- The piece closes the top of a pool robot between its two lids. It guides the pump's outflow, and gives both lids an edge to latch on.
- Datum: the robot's centre at ground level; x across, y lengthwise, z up.
- Deck: a barrel of radius 255 mm about an axis along x at z = -30, open to x = ±78 under this part. The lids begin at y = ±46.25.
- Fixing seats at x = ±82.5, y = ±50.5, z = 221.2, with 2.3 mm pilots. They should not show.
- Propeller: 64.4 mm across, on the centre line, blades from about z = 191 to 202. The motor box's roof is at z = 165.5. Fingers should be kept off.
- Outlet grille: 67 mm rim at z = 224; it snaps into a 62 mm hole, 3.8 mm deep.
- Cable stand: 32 mm across at x = -60, top at z = 236.5. It must not load this part. The cable comes finished, and its plug, gland and swivel, up to 32 mm across, must pass through this part.
- Lid catches, 24 mm wide, hook under an edge at z = 198.5 and pull with up to 40 N.
- Finger notches to lift the lids by: in the deck at x = ±123, y = ±44.5. They run on into this part's four corners, as far in as x = ±102 and y = ±35.
- Sun and pool water. 20,000 a year.

Sun and looks call for ASA, and so many features call for one moulding. The skin is 2.5 mm thick, 220 mm along x and 92 mm along y, and its ends lie on the deck beyond the opening.

- Lips run down both long edges to z = 198.5, where they have tapered to 1.6 mm. They stiffen the span and take the catches.
- Four screw tabs, 3 mm thick, reach out beyond y = ±46, so the lids cover them.
- The duct's bore is 66 mm at its mouth: (66 - 64.4)/2 = 0.8 mm of tip gap. It starts at z = 197, about halfway up the blades, so they also draw from the side.
- Below it 24 vanes reach down to z = 172, with gaps of some 5 mm. 6.5 mm stays open between them and the box roof. With a lid open and the filter basket under it out, vanes that ended at z = 182 would leave 16.5 mm, where a 12 mm test finger passes and reaches the blades, 9 mm above such ends.
- The vanes hang 25 mm free. If they were plain and 1.3 mm thick, some 2 N at its end would bend each one far enough to let the finger in between two. So each has a T section: a web 0.8 mm thick at its end, and a flange 3.5 mm wide that carries on the duct's wall. That raises the 2 N to over 10 N. Plain vanes 2.5 mm thick would be about as stiff, but some 3.4 mm thick at the skin, where they would leave sink marks; if they stopped short of it, the mould's steel would be caught in between. The webs are at most 1.8 mm thick there, which may still show faintly. The openings add up to 1.3 times the propeller's disc. The guard still needs a probe test.
- The cable stand passes an open 32.5 mm ring with 0.25 mm to spare, so a pull on the cable misses the bridge.

The model, in CadQuery:

```python
"""Bridge."""

from math import radians, tan
import cadquery as cq

WALL, DRAFT = 2.5, 0.7
SMALL_CLEAR = 3.3
DECK_R = 255
DECK_Z = -30
SEAM, SEAM_GAP = 46.25, 0.25
BAND_CREASE = (155, 96, 134, 110, 17, 105)
BAND_TOP = (145, 89, 128, 96, 15, 91)
RIDGE_OUT = (136, 80, 121, 86, 9, 82)
RIDGE_IN = (105, 64, 96, 67, 7, 64)
PANEL_EDGE = (96, 53, 88, 57, 7, 53)
PANEL_FLOOR = (69, 29, 66, 33, 5, 31)
BAND_H, BAND_TOP_H, RIDGE_H, PANEL_H, FLOOR_H = 2.1, 7, 11, 7.5, -1  # heights above the deck
NICK_X, NICK_Y, NICK_SIZE = 109, 39.4, (14, 8.8)  # each notch runs on into the flank of the bridge
BRIDGE_SCREW, BRIDGE_SEAT_Z, BRIDGE_GAP, BRIDGE_TAB = (82.5, 50.5), 221.2, 78, (12, 10.6, 3)  # the lids hide these screws
OUTLET_D, DUCT_D, DUCT_Z = 62, 66, 197  # the duct ends halfway down the blades, whose tips draw water round its lip
FENCE_Z, FENCE_R, FENCE_VANE, FENCE_FLANGE, FENCE_VANES = 172, 37, (5.5, 0.8), (1.4, 3.5), 24  # the flanges stiffen the vanes, and lie under the duct's wall so that the mould can open
GRILLE_D = 67
GRILLE_Z = 224
GLAND_X = -60
GLAND_Z = 236.5
GLAND_RING = 36.6
LIP_Z = 198.5  # lower edge of the bridge, which the lid catches hook under
ANCHOR_D = 32
X, Z = cq.Vector(1, 0, 0), cq.Vector(0, 0, 1)
BOTH = (1, -1)


def lean(length, draft=DRAFT):
    return length * tan(radians(draft))


def quarters(x, y):
    return [(a * x, b * y) for a in BOTH for b in BOTH]


def post(at, way, d, length, draft=DRAFT):
    """A boss, or the pin that cores a hole: d across at its root, narrowing along way."""
    return cq.Workplane(obj=cq.Solid.makeCone(d / 2, d / 2 - lean(length, draft), length, cq.Vector(at), way))


def slab(xs, ys, zs):
    size = [abs(b - a) for a, b in (xs, ys, zs)]
    return cq.Workplane().box(*size, centered=False).translate((min(xs), min(ys), min(zs)))


def mirrored(points):
    """A closed outline from its right half."""
    return [*points, *((-x, y) for x, y in reversed(points))]


def pad(at, way, size, length, r=0, draft=DRAFT):
    """A drafted block or pocket, size wide at its root; its first size lies along x."""
    sections = []
    for run in (0, length):
        less = lean(run, draft)
        section = cq.Sketch().rect(size[0] - 2 * less, size[1] - 2 * less)
        if r:
            section = section.vertices().fillet(r - less).reset()
        sections.append(section.moved(cq.Location(cq.Vector(0, 0, run))))
    return cq.Workplane(cq.Plane(at, X, way)).placeSketch(*sections).loft(ruled=True)


def barrel(section):
    """All that lies under a half section (x, height above the deck), swept about the deck's axis."""
    points = mirrored([*((x, -DECK_R - h) for x, h in section), (section[-1][0], 0)])
    return cq.Workplane("XZ", origin=(0, 0, DECK_Z)).polyline(points).close().revolve(360, (0, 0), (1, 0))


def under_deck(h):
    return barrel([(250, h)])


BRIDGE_SECTION = [(PANEL_FLOOR[3], FLOOR_H), (PANEL_EDGE[3], PANEL_H), (RIDGE_IN[3], RIDGE_H), (RIDGE_OUT[3], RIDGE_H), (BAND_TOP[3], BAND_TOP_H), (BAND_CREASE[3], BAND_H - 0.5)]


def under_bridge(depth, beyond=()):
    return barrel([(x, h - depth) for x, h in BRIDGE_SECTION] + list(beyond))


half = SEAM - SEAM_GAP
span = slab((-120, 120), (-half, half), (190, 250))
bridge = (
    under_bridge(0)
    .cut(under_bridge(WALL, [(120, -WALL)]))
    .intersect(span)
    .cut(under_deck(0.02).cut(slab((-BRIDGE_GAP, BRIDGE_GAP), (-60, 60), (190, 250))))
)

# Lips that stiffen the span and take the lid catches, the pump duct, and screw tabs that lie under the lids
lips = [pad((0, s * (half - 1.15), 236), -Z, (2 * BRIDGE_GAP - 2, 2.3), 236 - LIP_Z, 0, 0.55) for s in BOTH]
legs = [
    pad((a * BRIDGE_SCREW[0], b * (half - 1.45), 236), -Z, (BRIDGE_TAB[0] + 3, 2.88), 236 - BRIDGE_SEAT_Z, 0, 0.55).cut(under_deck(0.02))
    for a, b in quarters(1, 1)
]
duct = post((0, 0, DUCT_Z), Z, DUCT_D + 4.2, 52, -DRAFT)
for x, size in ((0, FENCE_VANE), (-3, FENCE_FLANGE)):
    vane = pad((x, 0, FENCE_Z), Z, size, 62, 0, -0.55).val()
    duct = duct.union(
        cq.Workplane()
        .polarArray(FENCE_R, 180 / FENCE_VANES, 360, FENCE_VANES)
        .eachpoint(lambda loc: vane.moved(loc))
    )
for feature in (*lips, *legs, duct):
    bridge = bridge.union(feature.intersect(under_bridge(WALL / 2)))

# The finger notches nick its four corners
for x, y in quarters(1, 1):
    def nick(wall):
        size = [s + 6.5 + 2 * wall for s in NICK_SIZE]
        return pad((x * (NICK_X + 3), y * (NICK_Y + 3), 215), Z, size, 20, 1.5 + wall, -1.5)

    bridge = bridge.union(nick(1.8).intersect(under_bridge(0.6)).intersect(span).cut(under_deck(0.02))).cut(nick(0))

seats = cq.Workplane(origin=(0, 0, BRIDGE_SEAT_Z))
bridge = bridge.union(
    seats.pushPoints(quarters(BRIDGE_SCREW[0], BRIDGE_SCREW[1] - 0.8)).rect(*BRIDGE_TAB[:2]).extrude(BRIDGE_TAB[2])
)
bridge = bridge.cut(
    cq.Workplane(origin=(0, 0, BRIDGE_SEAT_Z)).pushPoints(quarters(*BRIDGE_SCREW)).circle(SMALL_CLEAR / 2).extrude(BRIDGE_TAB[2])
)
bridge = bridge.cut(post((0, 0, DUCT_Z), Z, DUCT_D, GRILLE_Z - 3.8 - DUCT_Z))

# Flat seat of the grille
bridge = (
    bridge.union(post((0, 0, GRILLE_Z - 3.8), Z, GRILLE_D, 3.8, 1))
    .cut(post((0, 0, GRILLE_Z), Z, GRILLE_D + 1, 4, -10))
    .cut(cq.Workplane(origin=(0, 0, GRILLE_Z - 5)).circle(OUTLET_D / 2).extrude(6))
)

# Cable entry: an open ring round the cable anchor, wide enough for the plug, the gland and the swivel
top = (GLAND_X, 0, GLAND_Z)
ring = post(top, -Z, GLAND_RING, 16, -1).edges(">Z").fillet(1)
bridge = bridge.union(ring.cut(under_bridge(WALL / 2))).cut(post(top, -Z, ANCHOR_D + 0.5, 16, -1))

result = bridge
```
